- A sheet-steel box on the front of a bonding machine stands up through a cut-out in the roof. This part closes the box above the roof, at the top and at the rear.
- Inside are a 4 kV spark module, a motor and switches; fingers must stay out.
- Datum: the box's front face and the roof's upper surface.
- The box is 295 mm wide outside. Its front and side walls are 1.5 mm thick and end 25.5 mm above the roof. The side walls run 60 mm back from the front face.
- The roof panel begins 63 mm behind the front face. It lifts straight up for service, so nothing may reach over it.
- Someone may lean a hand on the part: 50 N.
- It need not open, as the box is reached from behind with the roof off.
- Clean room, wiped with alcohol; 400 a year.

One bend closes both openings, so this is a single L of 1.5 mm DC01, laser-cut and folded.

- **Top:** 295 x 63 mm. It lies on the walls' upper edges, flush with the box outside, and ends 63 mm behind the front face, so nothing reaches over the roof. With the roof beginning at the same 63 mm, its edge would scrape up the rear flange as it lifts, and the paint on both would make it bind. The roof's designer is therefore asked to set the cut-out's edge 1 mm further back, 64 mm behind the front face.
- **Rear flange:** 26 mm deep, ending 1 mm above the roof. With the 1 mm behind it, that leaves a gap of 1.4 mm to the roof's edge, which is too small for a finger and keeps the two painted parts from rubbing while the roof is on.
- **Fit at the bend:** the flange's inner face stands 1.5 mm behind the side walls, which leaves room for the bend's 1.5 mm inside radius. That is why the roof gives way and not the lid: 1 mm further forward, the bend would run √(1² + 1.5²) - 1.5 = 0.3 mm into the walls' upper corners.
- **Stiffness:** the flange also holds up the rear edge, which no wall supports between the sides. Taken alone, it sees 50 x 295 / 4 / (1.5 x 26² / 6) = 22 MPa under a hand.

The lid is welded to the box before powder coating, so the coat covers the joint as well and no screws are needed.

CAD program (FreeCAD, mm):

```python
"""Feed box lid, in the machine's coordinates: x to the front, z up.

The box's front face is at x = 118, the roof's upper surface at z = 1406.
"""

import math

import FreeCAD as App
import Part
from FreeCAD import Vector

CASE_FRONT = 118
CASE_TOP = 1406
SHEET = 1.5

FEED_BOX_X, FEED_BOX_Y, FEED_BOX_Z = 58, (-160, 135), (1273, 1433)

back, front = FEED_BOX_X - 3, CASE_FRONT
bottom, top = CASE_TOP + 1, FEED_BOX_Z[1]
y = FEED_BOX_Y[0]

# Bent sheet. The inside radius is one thickness.
inside, outside = SHEET, 2 * SHEET
bend_x, bend_z = back + outside, top - outside
c = math.cos(math.radians(45))

p1 = Vector(front, y, top)
p2 = Vector(bend_x, y, top)
p3 = Vector(back, y, bend_z)
p4 = Vector(back, y, bottom)
p5 = Vector(back + SHEET, y, bottom)
p6 = Vector(back + SHEET, y, bend_z)
p7 = Vector(bend_x, y, top - SHEET)
p8 = Vector(front, y, top - SHEET)
outer_mid = Vector(bend_x - outside * c, y, bend_z + outside * c)
inner_mid = Vector(bend_x - inside * c, y, bend_z + inside * c)

profile = Part.Wire([
    Part.LineSegment(p1, p2).toShape(),
    Part.Arc(p2, outer_mid, p3).toShape(),
    Part.LineSegment(p3, p4).toShape(),
    Part.LineSegment(p4, p5).toShape(),
    Part.LineSegment(p5, p6).toShape(),
    Part.Arc(p6, inner_mid, p7).toShape(),
    Part.LineSegment(p7, p8).toShape(),
    Part.LineSegment(p8, p1).toShape(),
])

result = Part.Face(profile).extrude(Vector(0, FEED_BOX_Y[1] - FEED_BOX_Y[0], 0))
Part.show(result)
```
